- Vertical output of a worm-driven pan head; holds a 12.7 mm rod with a 3 kg load from above.
- Heights from the gearbox's underside.
- Bearings, 20 mm bore: 3 to 10 and 43 to 50 mm.
- Worm wheel, 19.97 mm bore, shrunk on from 25 to 41 mm, with a 6 × 6 × 12 key centred at 33 mm. A 2 mm spacer follows.
- Lip seal for a 20 mm shaft: 50 to 54 mm.
- Clamp collar, 20.05 mm bore: 54.5 to 64.5 mm. At 59.5 mm one M4 screw fixes it, and two M5 screws, 45° to either side, must reach the rod.
- A sensor tip at 18 mm height, 13 mm from the axis, reads a 6 × 3 mm magnet.
- Torque: 5 N m, 8 N m peak, at 45°/s.
- Greased below the seal, handled above; six a year.

The exposed end is handled and the seal runs on bare metal, so the shaft is 303 stainless, which also turns well. Both journals and the socket are cut in one chucking, so the rod turns true.

The shaft is 20 mm across except for a 23 mm body from 10 to 25 mm. Its two shoulders locate the lower bearing and the wheel, and it is thick enough to sink the magnet, 2 mm from the sensor. The wheel's seat is held to h6 for the shrink fit.

The socket is 12.77 mm wide and 28 mm deep, more than two rod diameters, which leaves a 3.6 mm wall. At 8 N m the plain tube sees 8,000 × 10 / 13,100 = 6 MPa. The two 5.5 mm cross holes raise that locally, still far below yield. A flat gives the collar's own screw a seat, so its burr cannot jam the collar.

CAD program (build123d, mm):

```python
"""Output shaft."""

import math
from build123d import *

CLEAR = {2: 2.2, 3: 3.4, 4: 4.5, 5: 5.5, 6: 6.6}
LEAD_IN = 0.5
MAGNET_HOLE = 6.1


def polar(r, degrees):
    return r * math.cos(math.radians(degrees)), r * math.sin(math.radians(degrees))


CAVITY_FLOOR = 10
OUTPUT_D, OUTPUT_TOP = 20, 75
SOCKET_D = 12.77
SOCKET_DEPTH = 28
OUTPUT_BEARING_W = 7
OUTPUT_FOOT = CAVITY_FLOOR - OUTPUT_BEARING_W
OUTPUT_BODY_D = 23
GEAR_FROM = 25
KEY_W = 6
KEY_L = 12
KEY_Z = 33
KEY_SEAT = 6.5
INDEX_Z = 18
INDEX_SEAT = 8
COLLAR_H = 10
COLLAR_Z = 54.5
GRIP_Z, COLLAR_FLAT, COLLAR_FLAT_W = COLLAR_Z + COLLAR_H / 2, 9.5, 6.35  # the collar's own screw bears on a flat
GRIP_WAYS = [Vector(polar(1, a)) for a in (-45, 45)]  # two M5 cup points at 4 N m hold 13 N m on a dry rod and 8.7 on an oiled one
LOW = (Align.CENTER, Align.CENTER, Align.MIN)
X = Vector(1, 0, 0)


def facing(point, way):
    """A place whose z axis points along way."""
    return Plane(origin=point, z_dir=way).location


class Turned(BasePartObject):
    """An outline of (diameter, z) corners revolved about z."""

    def __init__(self, *corners, mode=Mode.ADD):
        outline = Face(Wire.make_polygon([(d / 2, 0, z) for d, z in corners]))
        super().__init__(Solid.revolve(outline, 360, Axis.Z), mode=mode)


class Seat(Turned):
    """A flat-bottomed bore with a lead-in at its mouth."""

    def __init__(self, d, depth, lead=LEAD_IN, mode=Mode.SUBTRACT):
        super().__init__((0, 0), (d + 2 * lead, 0), (d, -lead), (d, -depth), (0, -depth), mode=mode)


OUTPUT_OUTLINE = [(OUTPUT_D - 1, OUTPUT_FOOT), (OUTPUT_D, OUTPUT_FOOT + LEAD_IN), (OUTPUT_D, CAVITY_FLOOR), (OUTPUT_BODY_D, CAVITY_FLOOR),
                  (OUTPUT_BODY_D, GEAR_FROM), (OUTPUT_D, GEAR_FROM), (OUTPUT_D, OUTPUT_TOP - LEAD_IN), (OUTPUT_D - 1, OUTPUT_TOP)]

with BuildPart() as p:
    Turned((0, OUTPUT_FOOT), *OUTPUT_OUTLINE, (0, OUTPUT_TOP))
    with Locations((0, 0, OUTPUT_TOP)):
        Seat(SOCKET_D, SOCKET_DEPTH)
    with BuildSketch(Plane.YZ.offset(KEY_SEAT)):
        with Locations((0, KEY_Z)):
            SlotOverall(KEY_L, KEY_W, rotation=90)
    extrude(amount=KEY_W, mode=Mode.SUBTRACT)
    with Locations(facing((INDEX_SEAT, 0, INDEX_Z), X)):
        Cylinder(MAGNET_HOLE / 2, OUTPUT_D, align=LOW, mode=Mode.SUBTRACT)
    with Locations((COLLAR_FLAT + 1, 0, GRIP_Z)):
        Box(2, OUTPUT_D, COLLAR_FLAT_W, mode=Mode.SUBTRACT)
    with Locations(*[facing((0, 0, GRIP_Z), way) for way in GRIP_WAYS]):
        Cylinder(CLEAR[5] / 2, OUTPUT_D, align=LOW, mode=Mode.SUBTRACT)

result = p.part
```
